After every flight of some ten minutes, the owner of a toy jet opens this hatch with a fingernail to take out the battery. It closes a framed opening of 19 x 40 mm in the belly. From the opening's centre on the belly face, with y aft and z inward, the frame has open cradles for 2.2 mm pins at y −18.3, z −0.2, from x 9.5 to 12.5 on each side. At the rear edge is a nail scoop, 11 mm wide and 2.8 high, whose roof has its top at z 4.05. Foam in the rear corners gives a rest at z 3.2. A foam rib at z 15 roofs the bay, and the battery's plug and leads lie on the hatch from y −12.5 to 12.3, but leave its middle free from x −1.5 to 1.5 forward of y 7. The cell's rear end, at y −15.3 and from z 7.6 up, must not slide back more than 1 mm. Landings scrape the belly from front to rear. 100,000 hatches a year; about 4 N should free them.

The latch bends at every charge, so the whole hatch is PP, and plate, pins and spring are one moulding. Hinged at the front, it is pressed shut by air and ground.

The latch is a hairpin, 9 mm wide and 1.6 thick, that rises into the bay and turns back down. The long path spreads the bending. Two barbs, 1 mm deep, rest on the scoop's roof. Between them the tab ends in a small lip, just inside the belly. The nail pushes the tab forward, against the way the ground drags, and then pulls the hatch open by the lip.

A thin gusset stands behind the cell with 0.5 mm to spare and rises 3.4 mm past its underside, so a shut hatch also keeps the cell in place. Two small blocks meet the foam at the rear corners and stop the 1.25 mm plate flush.

The part in CadQuery (millimetres):

```python
"""Hatch. A fingernail in the scoop pushes the tab forward, against the way that the ground drags, and then pulls the hatch open by the lip.

The origin is the aircraft's: the centre of the opening on the belly face is at (0, 138, -15), with y aft and z up into the bay."""

import cadquery as cq

THIN = 1.25  # wall of the aircraft's plastic pieces
KEEL_Z = -15
BAY, BAY_Y = (19, 40), 138
BAY_FRONT, BAY_REAR = BAY_Y - BAY[1] / 2, BAY_Y + BAY[1] / 2
FLANGE, COLLAR = 3, 3  # width of the frame's flange, height of its collar
SCOOP = (11, 5, 2.8)
HOOD_Z = KEEL_Z + SCOOP[2] + THIN  # top of the scoop's roof
HATCH_GAP = 0.2
HINGE_PIN_D = 2.2
HINGE_Y, HINGE_Z = BAY_FRONT + 1.7, KEEL_Z - 0.2  # in front, so that air and ground press the hatch shut
HATCH_REAR = BAY_REAR - HATCH_GAP
LATCH_WIDTH, LATCH_THICK, LATCH_BARB = 9, 1.6, 1  # a hairpin; 4 N on its tab free it
LATCH_LIP, TAB_Z = (4.4, 0.8, 0.8), KEEL_Z + 0.2  # the tab ends inside the belly, in a lip for the nail
LATCH_ROOT, LATCH_LOOP, LATCH_LOOP_R = 5.2, (4.1, -4.5), 0.9  # from the hatch's rear; y and z of the loop's centre
CATCH_Z, BARB_RISE = HOOD_Z - 0.05, 0.4  # the barbs lie on the scoop's roof; their faces follow their swing about the loop
CELL_Y = 109.2
TUNNEL = (18.2, 28)
TUNNEL_FRONT = CELL_Y - TUNNEL[1] / 2
CELL_STOP = (1.2, 5, -4)  # thickness, foot and top of the hatch's gusset behind the cell


def latch_loop(radius):
    """Where the latch's free leg meets its loop, the loop's top, and where its fixed leg meets it."""
    y, z = HATCH_REAR - LATCH_LOOP[0], LATCH_LOOP[1]
    return (y + radius, z), (y, z + radius), (y - radius, z)


def hairpin(outside, x=0):
    """The latch's section; outside runs up the rear of its free leg."""
    root, outer, inner = HATCH_REAR - LATCH_ROOT, latch_loop(LATCH_LOOP_R + LATCH_THICK), latch_loop(LATCH_LOOP_R)
    return (
        cq.Workplane("YZ", origin=(x, 0, 0))
        .polyline([inner[0], (HATCH_REAR - LATCH_THICK - 0.25, CATCH_Z + 1), (HATCH_REAR - LATCH_THICK - 0.1, TAB_Z), *outside, outer[0]])
        .threePointArc(outer[1], outer[2])
        .lineTo(root - LATCH_THICK, KEEL_Z + THIN)
        .lineTo(root, KEEL_Z + THIN)
        .lineTo(*inner[2])
        .threePointArc(inner[1], inner[0])
        .close()
    )


front, rear, stop = HINGE_Y - 0.3, HATCH_REAR, TUNNEL_FRONT + TUNNEL[1]
shoulder = (rear - 0.5, CATCH_Z + 3.1)
barbed = hairpin(
    [(rear - 0.1, TAB_Z), (rear, CATCH_Z), (rear + LATCH_BARB, CATCH_Z + BARB_RISE), (rear + LATCH_BARB, CATCH_Z + 0.8), shoulder],
    x=LATCH_LIP[0] / 2,
).extrude((LATCH_WIDTH - LATCH_LIP[0]) / 2)
lipped = hairpin(
    [(rear + LATCH_LIP[1], TAB_Z), (rear + LATCH_LIP[1], TAB_Z + LATCH_LIP[2]), (rear, TAB_Z + LATCH_LIP[2]), (rear - 0.1, CATCH_Z + 1), shoulder]
).extrude(LATCH_LIP[0] / 2, both=True)

plate = (
    cq.Workplane("XY", origin=(0, (front + rear) / 2, KEEL_Z))
    .box(BAY[0] - 2 * HATCH_GAP, rear - front, THIN, centered=(True, True, False))
    .edges("|Z")
    .fillet(0.5)
)
notch = cq.Workplane("XY", origin=(0, rear, KEEL_Z)).rect(LATCH_WIDTH + 2, 2 * LATCH_ROOT).extrude(THIN)

sections = []
for z, thick, long in ((KEEL_Z + THIN, CELL_STOP[0], CELL_STOP[1]), (CELL_STOP[2], CELL_STOP[0] - 0.25, 1.5)):
    section = cq.Sketch().rect(thick, long).vertices().fillet(0.4)
    sections.append(section.moved(cq.Location((0, stop + 0.015 * (z - CELL_STOP[2]) + long / 2, z))))
gusset = cq.Workplane("XY").placeSketch(*sections).loft(ruled=True)  # keeps the cell in its tunnel

feet = (  # it shuts with these against the foam
    cq.Workplane("XY", origin=(0, rear - 1.8, KEEL_Z + THIN))
    .pushPoints([(s * (BAY[0] / 2 - 1.5), 0) for s in (-1, 1)])
    .rect(THIN, 2.2)
    .extrude(COLLAR + 0.2 - THIN)
)
pin = (
    cq.Workplane("YZ", origin=(0, HINGE_Y, HINGE_Z))
    .circle(HINGE_PIN_D / 2)
    .extrude(BAY[0] / 2 + FLANGE - HATCH_GAP, both=True)
)

result = (
    plate.cut(notch)
    .union(lipped)
    .union(barbed)
    .union(barbed.mirror("YZ"))
    .union(gusset)
    .union(feet)
    .union(pin)
)
```
